The visible neck of a robot, which also houses the servo that nods its head. Build rate: one a year.

Heights are from the turntable it stands on, which has four M3 threads on a 36 mm square. The tilt axis runs across at 59 mm. The head hangs on two cheeks whose inner faces are 27 mm either side of the middle. The servo drives the left one, with its horn's face at 27; the right one turns on a shoulder screw with an M4 thread.

The servo's body is 40 x 20 x 40 mm with tab holes 48 x 10. Its shaft is 10 mm off the body's middle, and its lead plugs in at the inner end and leaves to the back. From the underside of the tabs it is 18.5 mm out to the horn's face and 28 mm in to the inner end. The plug sits 22 mm from the shaft, towards the long end.

At 25 degrees of tilt, lugs on the head must land on flat faces 13 mm ahead of and behind the axis, from 10 mm above it upward. Nothing may stand more than 28 mm from the axis above it. Worst load: 80 N backward at 170 mm.

A pocket for a servo, a window for its plug and a bolted foot in one piece suit a print, and the stresses are low enough for PETG.

The block is 52 x 26 mm, which leaves 1 mm beside each cheek and puts its front and back faces where the lugs land. It ends 80 mm up. The servo goes in from the left, on its side with the long end down, and its tabs are screwed to a ledge. A window at the right, open to the back, reaches the plug. A 5 mm hole takes a threaded insert for the idler screw.

The foot is 52 x 46 x 5 mm, so the screws stand clear of the block. The push gives 13.6 N m there, and about 9 MPa where the foot meets the block. Small ribs run up front and back. I print it lying on its side, so that the layers run up the neck and through the foot and the load doesn't pull them apart.

The part in OpenSCAD (millimetres):

```openscad
// Neck post.

$fn = 96;
eps = 0.01;

CLEAR_3 = 3.4;
SIDES = [1, -1];  // left, right
TORSO_Z = 1248;
SERVO_BODY = [40, 20, 40];
SERVO_SUNK = 28;
SERVO_OFFSET = 10;
SERVO_HOLES = [48, 10];
SERVO_SOCKET_X = 22;
SERVO_SOCKET = [6, 15, 4];  // two keyed 3-pin sockets in its underside
HORN_Z = 18.5;
SPINDLE_COLLAR = [28.5, 3];
SPINDLE_FLANGE = [60, 5];
NECK_Z = TORSO_Z + SPINDLE_COLLAR[1] + SPINDLE_FLANGE[1];
NECK_SCREWS = 36;
NECK_FOOT = 5;
NECK_W = 52;
NECK_D = 26;
NECK_TOP = 1336;
NECK_RIB_X = 11.5;
TILT_Z = 1315;
CHEEK_X = 27;

top = NECK_TOP - NECK_Z;
tilt = TILT_Z - NECK_Z;

module grid(dx, dy)
    for (sx = SIDES, sy = SIDES)
        translate([sx * dx / 2, sy * dy / 2, 0]) children();

// A hole down from z = 0
module hole(d, depth = 8)
    translate([0, 0, -depth]) cylinder(d = d, h = depth + eps);

// The tilt servo's place in the neck post: z along its shaft, x down
module tilt_servo()
    translate([CHEEK_X - HORN_Z, 0, tilt]) rotate([0, 90, 0]) children();

module body() {
    translate([-NECK_W / 2, -(NECK_SCREWS + 10) / 2, 0])
        cube([NECK_W, NECK_SCREWS + 10, NECK_FOOT]);
    translate([-NECK_W / 2, -NECK_D / 2, 0])
        cube([NECK_W, NECK_D, top]);
    // ribs
    grid(2 * NECK_RIB_X, NECK_D)
        cylinder(r = 3.2, h = tilt - 8, $fn = 4);
}

difference() {
    body();

    tilt_servo() translate([SERVO_OFFSET, 0, 0]) {
        // the servo's body
        translate([0, 0, -SERVO_SUNK - 0.5])
            linear_extrude(SERVO_SUNK + 0.5 + eps)
                square([SERVO_BODY[0] + 0.6, SERVO_BODY[1] + 0.6], center = true);
        // its tabs
        linear_extrude(HORN_Z)
            square([SERVO_HOLES[0] + 7, SERVO_BODY[1] + 0.6], center = true);
        grid(SERVO_HOLES[0], SERVO_HOLES[1]) hole(2.3, 10);
    }

    // insert for the idler screw
    translate([-NECK_W / 2, 0, tilt]) rotate([0, -90, 0]) hole(5);

    // window to the servo's sockets, open to the back for the lead
    translate([-NECK_W / 2 - eps, -(SERVO_SOCKET[1] + 1) / 2, tilt - SERVO_SOCKET_X - SERVO_SOCKET[0]])
        cube([
            NECK_W / 2 + CHEEK_X - HORN_Z - SERVO_SUNK + eps,
            (NECK_D + SERVO_SOCKET[1] + 1) / 2 + eps,
            2 * SERVO_SOCKET[0]
        ]);

    translate([0, 0, NECK_FOOT])
        grid(NECK_SCREWS, NECK_SCREWS) hole(CLEAR_3, NECK_FOOT + eps);
}
```
